- A centrifuge bowl for milk has a stack of thin conical discs. This is the disc without spacers; the discs above and below carry dimples that bear on it at radius 32 mm and hold the gaps at about 0.5 mm.
- The neighbouring discs are 45° cones that turn into a flat ledge at the top, from radius 18.5 mm inward.
- Centring: three wings on the central stem, 120° apart, 2 mm wide, with tips at radius 17.25 mm. The stem itself has a radius of 13.5 mm, and cream must pass up beside it.
- Milk rises through 5 mm holes in the part below, at radius 21.5 mm, midway between the wings.
- The bowl wall is at radius 39 mm, and skim milk must pass the disc's rim.
- 10,000 rpm, warm milk, washed daily.
- Five in each machine: 7,500 a year.

At 7,500 a year a disc should come off press tools: blank, press, pierce, then polish. I use 0.4 mm stainless 304, which takes little of the stack's height.

The cone runs at 45° to match its neighbours, out to radius 37 mm. That leaves 2 mm to the bowl wall for the skim milk. At the top it turns into a flat ledge from radius 18.5 mm inward, with a 1.5 mm bend.

The centre hole has a radius of 15.5 mm, so cream has a 2 mm ring round the stem. Three notches, 2.5 mm wide, reach out to radius 17.3 mm. They sit over the wings with 0.05 mm of radial play, which centres the disc and stops it turning.

Three 5 mm holes at radius 21.5 mm, midway between the notches, carry the milk up. The rest of the cone stays smooth, so the neighbours' dimples bear on a plain face.

CAD program (CadQuery, mm):

```python
"""Plain disc."""

import math
import cadquery as cq

DISC_T = 0.4
DISC_R = 37
LEDGE_R = 18.5
DISC_HOLE = 15.5
RISER_R = 21.5
DISC_RISE = DISC_T * math.sqrt(2)

WINGS, PORTS = (0, 120, 240), (60, 180, 300)
NOTCH = (17.3, 2.5)

LEDGE_Z = DISC_R - LEDGE_R
BEND_R = 1.5  # on the underside
BEND_X = LEDGE_R - BEND_R * math.tan(math.radians(22.5))
BEND_Z = LEDGE_Z - BEND_R


def bend(r, angle):
    """A point on the bend between the ledge and the cone."""
    return BEND_X + r * math.cos(math.radians(angle)), BEND_Z + r * math.sin(math.radians(angle))


disc = (
    cq.Workplane("XZ")
    .moveTo(0, LEDGE_Z)
    .lineTo(*bend(BEND_R, 90))
    .threePointArc(bend(BEND_R, 67.5), bend(BEND_R, 45))
    .lineTo(DISC_R, 0)
    .lineTo(DISC_R, DISC_RISE)
    .lineTo(*bend(BEND_R + DISC_T, 45))
    .threePointArc(bend(BEND_R + DISC_T, 67.5), bend(BEND_R + DISC_T, 90))
    .lineTo(0, LEDGE_Z + DISC_T)
    .close()
    .revolve(360, (0, 0, 0), (0, 1, 0))
)

disc_hole = cq.Workplane("XY").circle(DISC_HOLE).extrude(25)
notch = (
    cq.Workplane("XY")
    .center(NOTCH[0] - 2, 0)
    .rect(4, NOTCH[1])
    .extrude(25)
    .edges("|Z")
    .fillet(0.4)
)
for a in WINGS:
    disc_hole = disc_hole.union(notch.rotate((0, 0, 0), (0, 0, 1), a))
disc = disc.cut(disc_hole)

# riser holes, square to the cone
riser = (
    cq.Workplane(cq.Plane(origin=(RISER_R - 1, 0, DISC_R - RISER_R - 1), xDir=(0, 1, 0), normal=(1, 0, 1)))
    .circle(5 / 2)
    .extrude(3)
)
for a in PORTS:
    disc = disc.cut(riser.rotate((0, 0, 0), (0, 0, 1), a))

result = disc
```
